At each end of an air cylinder's stroke, a ring on the piston's face has to stop the load quietly, without metal meeting metal.

- Seat: a round recess in the piston, 28 mm across and 2.5 mm deep, with an undercut 29.5 mm across and 1.6 mm high at its bottom. The ring must go in by hand and stay.
- A 12 mm washer and a 10 mm screw head stand in the middle of one recess; the same ring must fit both.
- At rest the piston's face stands 2.5 mm off the end face. First contact there should lie between 14.6 and 25.6 mm diameter, clear of a bush and an air hole.
- When the stroke reverses, air arrives outside the ring and must reach the middle too.
- Each stop: 1.2 J, with up to 1,257 N of air force still pushing.
- 0 to 60 °C, a little grease; 4,000 a year.

The ring has only 2.5 mm in which to take 1.2 J against a steady push, so it must be stiff and tough: polyurethane of 90 Shore A. Its bearing area averages about 345 mm², and I estimate 1,700 N/mm. Then ½ x 1,700 x² = 1,200 + 1,257 x gives x = 2.1 mm. The last 0.4 mm is thin cover, so this goes to test, warm as well as cold.

Height is 5 mm, half in the recess and half proud. A rim 29.2 mm across and 1.4 mm high snaps past the 28 mm mouth into the undercut. Above it the body is 26 mm, which leaves room to bulge. The 14 mm hole clears the washer.

Body and hole taper to a crown between 15 and 25 mm, inside the permitted landing. Two crossed slots, 2 mm wide and 1 mm deep, let air through to the middle.

It is compression moulded. The mould parts at the top of the rim, and taper and slots both follow the pull.

The part in OpenSCAD (millimetres):

```openscad
// Bumper. Its rim snaps into the groove of a piston recess

$fn = 96;
eps = 0.01;

BUMPER_H = 5;
BUMPER_D = 26;
BUMPER_HOLE = 14;
BUMPER_TAPER = 1;
BUMPER_RIM_D = 29.2;
BUMPER_RIM_H = 1.4;
BUMPER_SLOT_W = 2;
BUMPER_SLOT_DEPTH = 1;

// Revolves an outline of (diameter, z) corners about the z axis.
module turned(outline) {
    rotate_extrude()
        polygon([for (p = outline) [p[0] / 2, p[1]]]);
}

difference() {
    turned([
        [BUMPER_HOLE, 0],
        [BUMPER_RIM_D, 0],
        [BUMPER_RIM_D, BUMPER_RIM_H],
        [BUMPER_D, BUMPER_RIM_H],
        [BUMPER_D - BUMPER_TAPER, BUMPER_H],
        [BUMPER_HOLE + BUMPER_TAPER, BUMPER_H],
        [BUMPER_HOLE, BUMPER_RIM_H]
    ]);

    // slots let the air reach the whole piston face
    translate([0, 0, BUMPER_H - BUMPER_SLOT_DEPTH])
        linear_extrude(BUMPER_SLOT_DEPTH + eps)
            for (a = [45, -45])
                rotate(a)
                    square([BUMPER_RIM_D, BUMPER_SLOT_W], center = true);
}
```
